- Stands between a door and the live main bars in the top of a switchgear column. One faces the front door; the same part, turned round, faces the rear door. 1,000 a year.
- Datum: column's middle, floor, and the screen's bar-side plane. "Outward" is toward the door.
- Side rails: inner faces 278 from the middle, pilot holes for 4.8 screws 15 outward, at heights 1925 and 2175.
- Side wings, 1.5 thick, are clamped between rail and screen.
- Below, sheet metal reaches 1901.5; above, the roof starts at 2200. The part is lowered in before the roof.
- Bar supports start 20 inward of the plane.
- The front one carries a device rail with about 0.5 kg of control gear, on 4.2 screws 325 apart at height 2050.
- IP20 against a 12 mm finger, indoors.

A person who opens either door must meet earthed metal before the bars. One piece of 1.5 mm galvanised sheet does it, cut and folded into a shallow channel, with no opening but its screw holes.

It is 552 wide: 556 between the rails, less a 1.5 wing and 0.5 of play at each side. At 553 it would fill the space between the wings, and one that is folded slightly wide would jam on its way down. The flanges' screws draw the play shut. It is 297 high, from 1902 to 2199, so the gaps are 0.5 below and 1 under the roof. No finger passes.

The two side flanges are 25 deep and point to the door. Their screws can be reached from that side, and nothing folds toward the bars, so the 20 to the bar supports stays free. The flanges also stiffen the upright edges.

Two 3.3 pilot holes, 325 apart at height 2050, take the device rail. The rear screen has them too and leaves them unused, which keeps it one part.

The part in build123d (millimetres):

```python
"""Bus screen. Its web lies in front of y = 0 and its flanges point to -y, toward the door."""

import math
from build123d import *

WIDTH = 600
HEIGHT = 2200
FRAME_T, SHEET = 2, 1.5
POST_W = 20
POST_X = WIDTH / 2 - POST_W  # inner face of the posts
RAIL_X = POST_X - FRAME_T  # inner face of the depth rails
RAIL_FLANGE = 25
DEPTH_RAIL_Z = (25, 1925, 2175)
PILOT = 3.3
FRAME_CLEAR = 5.5
STACK_Z = (100, 1900)  # lowest and highest shelf
SCREEN_FLANGE = 15
SCREEN_PLAY = 0.5  # at each side, off the wings; the flanges' screws draw it shut
CONTROL_RAIL_Z = 2050
CONTROL_RAIL_L = 340
DIN_L = 190
CUT = Mode.SUBTRACT


def at_x(x):
    """Sketch plane with the coordinates y, z; it faces +x."""
    return Plane.YZ.offset(x)


def at_y(y):
    """Sketch plane with the coordinates x, z; it faces -y."""
    return Plane.XZ.offset(-y)


def at_z(z):
    return Plane.XY.offset(z)


def spaced(number, pitch, middle=0):
    return [middle + (k - (number - 1) / 2) * pitch for k in range(number)]


def grid(us, vs):
    return [(u, v) for u in us for v in vs]


def outline(points, radii=()):
    """A polygon; radii lists (corner, radius)."""
    with BuildSketch() as sketch:
        Polygon(*points, align=None)
        for corner, radius in radii:
            fillet(sketch.vertices().sort_by_distance((*corner, 0))[0], radius)
    return sketch.sketch


def strip(line, t, r=None):
    """Section of sheet t thick along a centre line, bent to the inner radius r (one thickness if left out)."""
    r, line = r or t, [Vector(p) for p in line]
    ways = [(b - a).normalized() for a, b in zip(line, line[1:])]
    left, right, radii = [], [], []
    for point, a, b in zip(line, ways[:1] + ways, ways + ways[-1:]):
        mitre = Vector(-a.Y - b.Y, a.X + b.X) * (t / 2 / (1 + a.dot(b)))
        left.append(tuple(point + mitre)[:2])
        right.append(tuple(point - mitre)[:2])
        if abs(turn := a.cross(b).Z) > 1e-6:
            radii += [(left[-1], r + t * (turn < 0)), (right[-1], r + t * (turn > 0))]
    return outline(right + left[::-1], radii)


def rounds(points, d):
    with BuildSketch() as sketch:
        with Locations(*points):
            Circle(d / 2)
    return sketch.sketch


def prism(sketch, plane, start, end, mode=Mode.ADD, draft=0):
    """Extrudes a sketch from one coordinate to another along x, y or z; with draft it narrows on the way."""
    way = plane(end).origin - plane(start).origin
    faces = [plane(start) * face for face in sketch.faces()]
    faces = [face if face.normal_at().dot(way) > 0 else -face for face in faces]
    extrude(faces, amount=way.length, taper=draft, mode=mode)


def channel(a, b, face, edge, t):
    """Centre line of a channel from a to b outside; its web's outer face and its flanges' edge lie on the second axis."""
    web = face + math.copysign(t / 2, edge - face)
    return [(a + t / 2, edge), (a + t / 2, web), (b - t / 2, web), (b - t / 2, edge)]


def rail_screws(length=DIN_L):
    return spaced(2, length - 15)


with BuildPart() as screen:
    half = RAIL_X - SHEET - SCREEN_PLAY
    prism(strip(channel(-half, half, 0, -RAIL_FLANGE, SHEET), SHEET), at_z, STACK_Z[1] + 2, HEIGHT - 1)
    prism(rounds(grid([-SCREEN_FLANGE], DEPTH_RAIL_Z[1:]), FRAME_CLEAR), at_x, -RAIL_X, RAIL_X, CUT)
    prism(rounds(grid(rail_screws(CONTROL_RAIL_L), [CONTROL_RAIL_Z]), PILOT), at_y, 0, -SHEET, CUT)

result = screen.part
```
